A robot's base and the turret above it are joined by a hollow, greased gear unit. This part leads the cables up through the middle and keeps the grease away from them.

Heights are from the base's ceiling, on the swing axis.
- It stands fixed in a stainless plate that lies from -5.5 to 0 and has a 55.3 mm hole. The base's own hole, from 0 to 21, is as wide.
- Eight lines pass through it as a bundle of 40 mm.
- A push-in rubber sleeve of 46 mm bore lines its lower mouth, from -8.5 to 14.5, and keeps the lines off the sawn edge.
- Around it turns a gear shaft of 60 mm bore, at up to 1,150 rpm. They must not touch.
- A shaft seal, 55 x 72 x 8, sits in the turret from 190 to 198 and runs on this part. It is pushed on from above, lip first, and turns 160 degrees each way at up to 187 deg/s.
- A cable hood's 46 mm spout reaches down inside it to 194 and turns with the turret. The hood's underside is at 210.
- Grease outside, damp air inside.
- 100 a year.

The seal fixes the outside at 55 mm, and the gear shaft then clears it by 2.5 mm all round. A 49 mm bore leaves a 3 mm wall, takes the 40 mm bundle and gives the turning spout 1.5 mm a side.

I use ground stainless tube, sawn to length. It resists the damp, and its surface is ready for the seal: at 187 deg/s the lip rubs at only 0.09 m/s, so no hardening is called for.

The length is 207.5 mm. The lower end is flush with the plate's underside, where it is welded. The top ends at 202, so it overlaps the spout by 8 mm and stays 8 mm below the hood.

The upper end has a turned lead-in, 2 mm deep and 3.5 long, about 30 degrees. It spreads the seal's lip instead of folding it. It starts at 198.5, just above the seal, so the lip runs on the full diameter.

Welding can tilt the tube, so the plate's seat is ground square to it afterwards.

The model, in FreeCAD:

```python
"""Cable tube. Its lower end is on z = 0, 5.5 below the base's ceiling; BASE_UNDER (that ceiling) and TUBE_TOP are heights from the floor."""

import FreeCAD as App
import Part
from FreeCAD import Vector

BASE_UNDER = 202
TUBE_D = 55
TUBE_BORE = 49
TUBE_TOP = 404
TUBE_LEAD = (2, 3.5)  # depth and length of the lead-in to ISO 6194-1 that takes the seal's lip onto the tube
TUBE_PLATE_T, TUBE_SEAT_STOCK = 6, 0.5  # the flange's seat is ground square to the tube after welding
TUBE_LENGTH = TUBE_TOP - BASE_UNDER + TUBE_PLATE_T - TUBE_SEAT_STOCK

lead_z = TUBE_LENGTH - TUBE_LEAD[1]
pipe = Part.makeCylinder(TUBE_D / 2, lead_z)
lead = Part.makeCone(TUBE_D / 2, TUBE_D / 2 - TUBE_LEAD[0], TUBE_LEAD[1], Vector(0, 0, lead_z))
bore = Part.makeCylinder(TUBE_BORE / 2, TUBE_LENGTH + 2, Vector(0, 0, -1))
pipe = pipe.fuse(lead).cut(bore).removeSplitter()

result = pipe
Part.show(result)
```
